Design one half of a joint that ties two landing-gear tubes of a spraying drone into a T; an identical half closes it from the other side of the plane in which both tube axes lie. Both tubes are 22.2 mm outside with a 0.9 mm wall. Measured from the crossing of the axes, one tube runs straight through and the other ends 11.5 mm short, and 4.5 mm holes square to that plane cross the first tube at 0 and the second at 38 mm. A hard landing on one skid sends 370 N along a tube, in mud, rain and crop chemicals, and 4,800 halves are needed a year.

At 4,800 a year a mould pays, and because the T is symmetrical one cavity makes both sides of every joint. Glass-filled nylon gives the stiffness. The bore is 22.3 mm with a 2.4 mm wall, and the halves stop 0.8 mm apart so that the bolts grip the tubes before the plastic meets.

The shell is 64 mm long on the through tube and reaches 54 mm along the other, 16 mm past its bolt. A boss stands over each hole, 16 mm from the joint plane, to give M4 bolts a flat seat. Each half takes 185 N of the landing load. In the 4.85 mm of boss outside the bore that is 185 / (4 × 4.85) = 9.5 MPa, low for this material even if friction does nothing. The ends have 3 degrees of draft and inside corners are rounded 0.7 mm.

CAD program (FreeCAD, mm):

```python
"""Tee half."""

import math

import FreeCAD as App
import Part
from FreeCAD import Vector

CLEAR = {3: 3.4, 4: 4.5, 5: 5.3}
FIT = 0.075  # a clamp's bore over its tube
GEAR_D = 22.225
TEE_RUN, TEE_BRANCH, TEE_WALL, TEE_GAP = 64, 54, 2.4, 0.8
TEE_BOLT, TEE_BOSS_D, TEE_BOSS_Z = 38, 10, 16  # a bolt through each tube
SHUT_OFF = 3
BLEND = 0.7  # inside corners of mouldings


def blended(body):
    """A moulding with its inside corners rounded."""
    # the curves between the tubes and bosses, not those at the tube ends or boss tops
    inside = [
        e
        for e in body.Edges
        if type(e.Curve) is not Part.Line
        and e.BoundBox.ZMin < TEE_BOSS_Z - 1
        and abs(e.CenterOfMass.x) < TEE_RUN / 2 - 5
        and e.CenterOfMass.y < TEE_BRANCH - 5
    ]
    return body.makeFillet(BLEND, inside)


def tee_tubes(r, past=0):
    """The run along x and the branch along y."""
    length = TEE_RUN + 2 * past
    run = Part.makeCylinder(r, length, Vector(0, 0, -length / 2))
    run = run.rotated(Vector(0, 0, 0), Vector(0, 1, 0), 90)
    branch = Part.makeCylinder(r - 0.01, TEE_BRANCH + past)
    branch = branch.rotated(Vector(0, 0, 0), Vector(1, 0, 0), -90)
    return run.fuse(branch).removeSplitter()


def tee_body():
    """Half a tee above z = 0, not yet bored."""
    bore = (GEAR_D + FIT) / 2
    bosses = [
        Part.makeCone(TEE_BOSS_D / 2 + 0.5, TEE_BOSS_D / 2, TEE_BOSS_Z - bore + 3, Vector(0, y, bore - 3))
        for y in (0, TEE_BOLT)
    ]
    tee = tee_tubes(bore + TEE_WALL).multiFuse(bosses).removeSplitter()

    # drafted ends: the wedge narrows along y, then is turned to stand along z
    x = TEE_RUN / 2 - 0.05
    near, far = -(TEE_BRANCH - 0.05), 2 * TEE_RUN - TEE_BRANCH + 0.05
    lean = GEAR_D * math.tan(math.radians(SHUT_OFF))
    ends = Part.makeWedge(
        -x, TEE_GAP / 2, near, near + lean, -x + lean,
        x, TEE_GAP / 2 + GEAR_D, far, far - lean, x - lean,
    )
    ends = ends.rotated(Vector(0, 0, 0), Vector(1, 0, 0), 90)
    return blended(tee.common(ends).removeSplitter())


def tee_hollows():
    holes = [Part.makeCylinder(CLEAR[4] / 2, GEAR_D, Vector(0, y, 0)) for y in (0, TEE_BOLT)]
    return tee_tubes((GEAR_D + FIT) / 2, 1).multiFuse(holes).removeSplitter()


result = tee_body().cut(tee_hollows()).removeSplitter()
Part.show(result)
```
